The roof of an enclosed laser cutter is closed by covers, each reaching from the cabin's centre line to the flange of the side skin, which begins 1,605 mm out. Frame bars 80 wide cross the cabin every 1,346, with a plain bar midway between them. Neighbouring covers meet over the bars' centre lines, where M5 threads stand 18 to each side, at 120 and 1,300 from the cabin's centre line. The top must lie flush with skins 2 mm thick. The seam along the centre line is taped afterwards. Eleven covers go on each machine, 1,320 a year, and the sheet laser's table is 3,000 x 1,500.

Flush with 2 mm skins means 2 mm sheet. The bars support it every 673, so it needs no bends or ribs: a flat DC01 blank, laser-cut and powder coated, is the whole part.

It measures 1,599.5 x 1,345, which fits the laser's table. The length leaves about 5 to the skin's flange and half a millimetre at the centre line. The width leaves a 1 mm gap between neighbours, and the 80 mm bar beneath it blocks the light.

Four 6.6 mm holes take the M5 screws, two along each seam. Their 0.8 mm of play each way absorbs the frame's welding errors. The hole pattern is the same at both ends, so the cover also fits the other half of the roof when turned round.

The part in build123d (millimetres):

```python
"""Roof panel."""

from build123d import *

SKIN = 2
WIDE = 6.6  # hole for an M5 in what is screwed to the welded frames
BAY = 1346
FRONT_HALF = 1600
ROOF_SCREW_X = (120, 1300)
ROOF_SCREW_IN = 18
UP = (0, 0, 1)
CUT = Mode.SUBTRACT


def facing(point, way):
    """The place at point whose +z looks along way."""
    return Location(Plane(point, z_dir=way))


def block(xs, ys, zs, mode=Mode.ADD):
    with Locations((sum(xs) / 2, sum(ys) / 2, sum(zs) / 2)):
        Box(abs(xs[1] - xs[0]), abs(ys[1] - ys[0]), abs(zs[1] - zs[0]), mode=mode)


def about(middle, size):
    return middle - size / 2, middle + size / 2


def rods(d, points, way, length, mode=Mode.ADD):
    if points:
        with Locations(*[facing(p, way) for p in points]):
            Cylinder(d / 2, length, align=(Align.CENTER, Align.CENTER, Align.MIN), mode=mode)


def holes(d, points, way, depth):
    rods(d, points, way, depth, CUT)


def grid(firsts, seconds):
    return [(a, b) for a in firsts for b in seconds]


with BuildPart() as panel:
    block((0.5, FRONT_HALF), about(0, BAY - 1), (0, SKIN))
    holes(WIDE, [(x, y, 0) for x, y in grid(ROOF_SCREW_X, about(0, BAY - 2 * ROOF_SCREW_IN))], UP, SKIN)

result = panel.part
```
